The round top of a welded aluminium shaker table is made in quarters; this is the one with x negative and y positive from the table's centre.

- It meets its neighbours along both axes, and a rim ring at 1,074.6 mm radius.
- A corner casting takes a wedge out of it, centred on 150°, 13.3° to each side, from 1,010 mm outward.
- Below it ribs are welded on at many angles.
- Fixtures use M12 screws on a 100 mm grid, whose first rows lie 50 mm from the axes, out to 1,000 mm radius. They are changed often.
- Payload 680 kg at 9 g: 60 kN, or 7.5 kN a screw with eight screws.
- Welding may move the surface by 3 mm; the finished top must be flat.
- Eight a year.

The ribs are welded on, so the deck is weldable 6061-T6 plate, cut to outline on a router. Plasma would leave fine cracks in the edges that are to be welded. It starts with 8 mm of stock. The face is milled and the holes are tapped after welding, when the 3 mm of distortion can be taken off. It finishes at 23 mm.

Threads cut straight into aluminium would wear with frequent fixture changes. Each of the 79 holes is therefore tapped M16×1.5 for a steel insert with an M12 thread inside.

The holes are blind. The grid is square and the ribs are radial, so through holes would run into ribs. Threads are 14.3 mm deep and the holes 16.6 mm, with a flat bottom. A drill's point would go on to 21 mm and stop 2 mm above the underside where the plate has stayed true. Where welding has lifted it by 3 mm, milling leaves only 20 mm, and the point would break through by 1 mm. The flat bottom leaves 3.4 mm even there. Each hole is therefore drilled short, and an end mill takes it to depth before it is tapped.

The straight edges lie on the grid's centre lines. The nearest holes are then 50 mm from the seams between quarters.

The part in FreeCAD (millimetres):

```python
"""Rear left deck."""

from math import radians, tan

import FreeCAD as App
import Part
from FreeCAD import Vector

TABLE_R = 1100
DECK_THICK = 23
RING = 25.4
DECK_PITCH, DECK_REACH = 100, 1000  # the grid of fixture threads
BLOCK_ANGLE = 13.3
BLOCK_BACK = 1010
DECK_R = TABLE_R - RING
Z = Vector(0, 0, 1)


def hole_shape(size, pitch, depth, drilled):
    """Its bottom is milled flat: a drill's point would break through where welding has lifted the plate."""
    d = round(size - pitch + 0.01, 1)
    thread = Part.makeCylinder(size / 2, depth + 0.5, Vector(0, 0, -depth))
    return thread.fuse(Part.makeCylinder(d / 2, drilled, Vector(0, 0, -drilled)))


GRID = [DECK_PITCH * (k + 0.5) for k in range(DECK_REACH // DECK_PITCH)]


def block_plan(far):
    """The wedge that a corner block takes out of the table, on its x axis."""
    spread = tan(radians(BLOCK_ANGLE))
    points = [
        Vector(BLOCK_BACK, -BLOCK_BACK * spread, 0),
        Vector(far, -far * spread, 0),
        Vector(far, far * spread, 0),
        Vector(BLOCK_BACK, BLOCK_BACK * spread, 0),
    ]
    return Part.Face(Part.makePolygon(points + points[:1]))


def deck_holes(sides):
    """They are blind, so that none meets a rib"""
    hole = hole_shape(16, 1.5, 14.3, drilled=16.6)
    return [hole.translated(Vector(sides[0] * x, sides[1] * y, DECK_THICK)) for x in GRID for y in GRID if x * x + y * y < DECK_REACH**2]


sides = (-1, 1)

deck = Part.makeCylinder(DECK_R, DECK_THICK, Vector(0, 0, 0), Z, 90)
deck.rotate(Vector(0, 0, 0), Z, 90)

block = block_plan(TABLE_R).extrude(Z * DECK_THICK)
block.rotate(Vector(0, 0, 0), Z, 150)

deck = deck.cut(block)
deck = deck.cut(deck_holes(sides))

result = deck
Part.show(result)
```
